Level cross bars keep a drone's landing legs from spreading, and each joint between bar and leg uses two of these pieces, one on either side of the leg. The leg is a 22 mm aluminium tube that leans about 7.5 degrees from square to the bar. The bar's flat end, 14 mm across, stops 17 mm from the leg's axis; on the far side the 10 mm head of an M6 screw bears at the same distance. The screw runs level through the piece, the leg and the other piece into the bar. A 3 g landing pulls the bar with about 170 N. The joint is splashed with mud and chemicals. Demand is 160,000 a year.

A round bar pulled straight against a thin tube would dent it, so the saddle spreads the screw's force over 34 mm of the leg's length. It is a half shell with a 3 mm wall, in glass-filled nylon, which also keeps the stainless screw's head off the aluminium leg. The shell stops 1 mm short of the leg's middle, so a pair leaves 2 mm open and always clamps on the tube. A boss rises to 17 mm from the axis, and its 14 mm end face is tilted 7.5 degrees. Bar and screw head therefore sit flat although the leg leans. The screw crosses the shell at that same angle, so its hole is a slot of 8.2 x 6.8 mm. Turned round, the same piece fits inside and outside.

The model, in OpenSCAD:

```openscad
// Brace saddle.

$fn = 96;

DRAFT = 1;
LEG_D = 22;
BRACE_D = 14;
SADDLE_H = 17;
SADDLE_LEAN = 7.5;

// A round bar along x, centred on the origin.
module bar(diameter, length) {
    rotate([0, 90, 0])
        cylinder(d = diameter, h = length, center = true);
}

// A block that has its full length at z0 and narrows by its draft toward z1.
module drafted_block(length, width, z0, z1, draft = DRAFT) {
    inset = (z1 - z0) * tan(draft);
    rotate([90, 0, 0])
        linear_extrude(width, center = true)
            polygon([
                [-length / 2, z0],
                [length / 2, z0],
                [length / 2 - inset, z1],
                [-length / 2 + inset, z1]
            ]);
}

// An oval that has its full size at the top and narrows by its draft toward the bottom.
module drafted_oval(length, width, bottom, top, draft = DRAFT) {
    height = top - bottom;
    hull()
        for (side = [-1, 1])
            translate([side * (length - width) / 2, 0, bottom])
                cylinder(r1 = width / 2 - height * tan(draft), r2 = width / 2, h = height);
}

module brace_seat() {
    bottom = 8;
    height = SADDLE_H - bottom;
    rotate([0, SADDLE_LEAN, 0])
        translate([0, 0, bottom])
            cylinder(r1 = BRACE_D / 2 + height * tan(11), r2 = BRACE_D / 2, h = height);
}

difference() {
    union() {
        intersection() {
            bar(LEG_D + 6.2, 40);
            drafted_block(34, 40, 1, 20, 2);
        }
        brace_seat();
    }
    bar(LEG_D + 0.1, 42);
    translate([14 * sin(SADDLE_LEAN), 0, 0])
        drafted_oval(8.2, 6.8, 8, 20);
}
```
